Each end of a small folding quadcopter needs a part that closes two arm pivots from above: 600,000 a year, the same part for nose and tail. The pivots are 41 mm apart. At each, the body has a 3.4 mm post whose top is 2.6 mm above the seam plane, with a 1.3 mm pilot hole. Round it turns an arm with a hub 7.2 mm across and a beam 4.4 mm wide, both reaching 2.1 mm above the seam. Its motor's two leads, 0.5 mm thick, leave the hub at the height of the seam and must pass under the part into the body. The arm swings from 30° toward the craft's end to 85° toward its middle, measured from straight out, and must stop at both. The body's cover lets the part through openings 9.8 mm wide up to 2.8 mm above the seam, and 7.8 mm wide at their top, 3.8 mm up. A hard landing pushes one arm up with 10 N, 19.5 mm from its pivot.

Joining both lugs by a flat plate makes one moulding of two, and each pivot's screw steadies the other. It is ABS, injection moulded in a two-part mould.

Shallow recesses, 0.4 mm deep, sit over the post tops. The part therefore lands on the posts with its underside 2.2 mm above the seam, and a tight screw can't clamp the 2.1 mm arm. The plate above is 1.5 mm thick and 9.5 mm wide, with chamfered edges that follow the cover's openings.

The landing load pries at the lug's edge with about 10 x (19.5 + 3.6) / (4.8 + 3.6) = 28 N, so the screw sits close by, on the pivot. Its hole is 1.9 mm, and a raised ring 4.9 mm across surrounds the head. Outside the flank, each lug comes down to the seam, and its two straight end walls stop the beam. Toward the body the lug is open, 6.5 mm wide and 2.2 mm high above the seam, and the two leads pass there under the plate. Turned half round, the part gives the other end's arms their own swing, so it fits both ends.

The part in CadQuery (millimetres):

```python
"""Fork bridge. Both upper lugs of one end of the body; drawn for the front, turned half round for the rear."""

import math
import cadquery as cq

WALL = 1
DRAFT = 1  # degrees
SLOPE = math.tan(math.radians(DRAFT))
SEAM = 21  # shell, canopy, forks and arm halves all part at this height
GAP = 0.1  # between mouldings that only meet
PIVOT_X = 20.5
SWEEP = 30  # an open arm points this far fore or aft of straight out
FOLD = 115
BEAM_W = 4.4
BEAM_HALF = 2.1
LUG_HALF, LUG_CORNER, LUG_PLATE, LUG_EDGE = 4.8, 2.8, 1.5, 0.9
FORK_HALF = BEAM_HALF + GAP
FORK_ROOM_D = 7.6
POST_D, POST_SPIGOT = 3.4, 0.4
RING_D, RING_H, RING_BORE, RING_SINK = 4.9, 0.7, 3.4, 0.2  # round the pivot screw's head
FINGER_R = 2.8
HALF_WIDTH = 16.1
BAND_LEAN = 0.6
HULL_T = 1.2
PIVOT_SCREW = (1.7, 5, 3.2, 1.4, 1.3, 1.9)
FORK_ROOT = HALF_WIDTH - BAND_LEAN - HULL_T - GAP - PIVOT_X  # the inside of the flank, from the pivot
LUG_TOP = SEAM + FORK_HALF + LUG_PLATE


def polar(r, angle):
    return r * math.cos(math.radians(angle)), r * math.sin(math.radians(angle))


def lug():
    """The outside of the upper fork half about its pivot, from the seam up; it reaches in to the body's middle."""
    depth = FORK_HALF + LUG_PLATE
    root = -PIVOT_X

    def rim(k, height):
        a, b = LUG_HALF - k, LUG_HALF - LUG_CORNER - k * math.tan(math.pi / 8)
        points = [(root, -a), (b, -a), (a, -b), (a, b), (b, a), (root, a)]
        return cq.Wire.makePolygon([cq.Vector(x, y, SEAM + height) for x, y in points], close=True)

    lean = SLOPE * (depth - LUG_EDGE)
    rims = [rim(0, 0), rim(lean, depth - LUG_EDGE), rim(lean + LUG_EDGE, depth)]
    return cq.Workplane(obj=cq.Solid.makeLoft(rims, True))


def fork_room():
    """What the arm sweeps about the front right pivot, and the way for its leads; its two straight ends are the stops."""
    floor = SEAM - FORK_HALF
    ends = [
        (cq.Vector(*polar(BEAM_W / 2, angle + 90 * way)), cq.Vector(*polar(3 * LUG_HALF, angle)))
        for angle, way in ((-SWEEP, -1), (FOLD - SWEEP, 1))
    ]
    sweep = (
        cq.Workplane("XY", origin=(0, 0, floor))
        .polyline([ends[0][0], ends[0][0] + ends[0][1], ends[1][0] + ends[1][1], ends[1][0]])
        .close()
        .extrude(2 * FORK_HALF)
    )
    leads = (
        cq.Workplane("XY", origin=(0, 0, floor))
        .polyline([
            (FORK_ROOT, -FORK_ROOM_D / 2 + GAP),
            (0, -FORK_ROOM_D / 2 + GAP),
            (0, FINGER_R),
            (FORK_ROOT, FINGER_R),
        ])
        .close()
        .extrude(2 * FORK_HALF)
    )
    return (
        cq.Workplane("XY", origin=(0, 0, floor))
        .circle(FORK_ROOM_D / 2)
        .extrude(2 * FORK_HALF)
        .union(sweep)
        .union(leads)
    )


def bridge_outside():
    half = lug().translate((PIVOT_X, 0, 0))
    return half.union(half.mirror("YZ"))


under = SEAM + FORK_HALF
room = fork_room().translate((PIVOT_X, 0, 0))
middle = cq.Workplane("XY", origin=(0, 0, SEAM)).box(
    2 * (HALF_WIDTH - 0.6 * WALL), 3 * LUG_HALF, FORK_HALF, centered=(True, True, False)
)
bridge = bridge_outside().cut(room).cut(room.mirror("YZ")).cut(middle)

for x in (-PIVOT_X, PIVOT_X):
    ring = cq.Solid.makeCone(RING_D / 2, RING_D / 2 - 0.2, RING_H, pnt=cq.Vector(x, 0, LUG_TOP))
    spigot = cq.Solid.makeCone(
        POST_D / 2 + 2 * GAP, POST_D / 2 + GAP / 2, POST_SPIGOT, pnt=cq.Vector(x, 0, under)
    )
    bridge = (
        bridge.union(cq.Workplane(obj=ring))
        .copyWorkplane(cq.Workplane("XY", origin=(0, 0, LUG_TOP + RING_H)))
        .pushPoints([(x, 0)])
        .cboreHole(PIVOT_SCREW[5], RING_BORE, RING_H + RING_SINK)
        .cut(cq.Workplane(obj=spigot))
    )

result = bridge
```
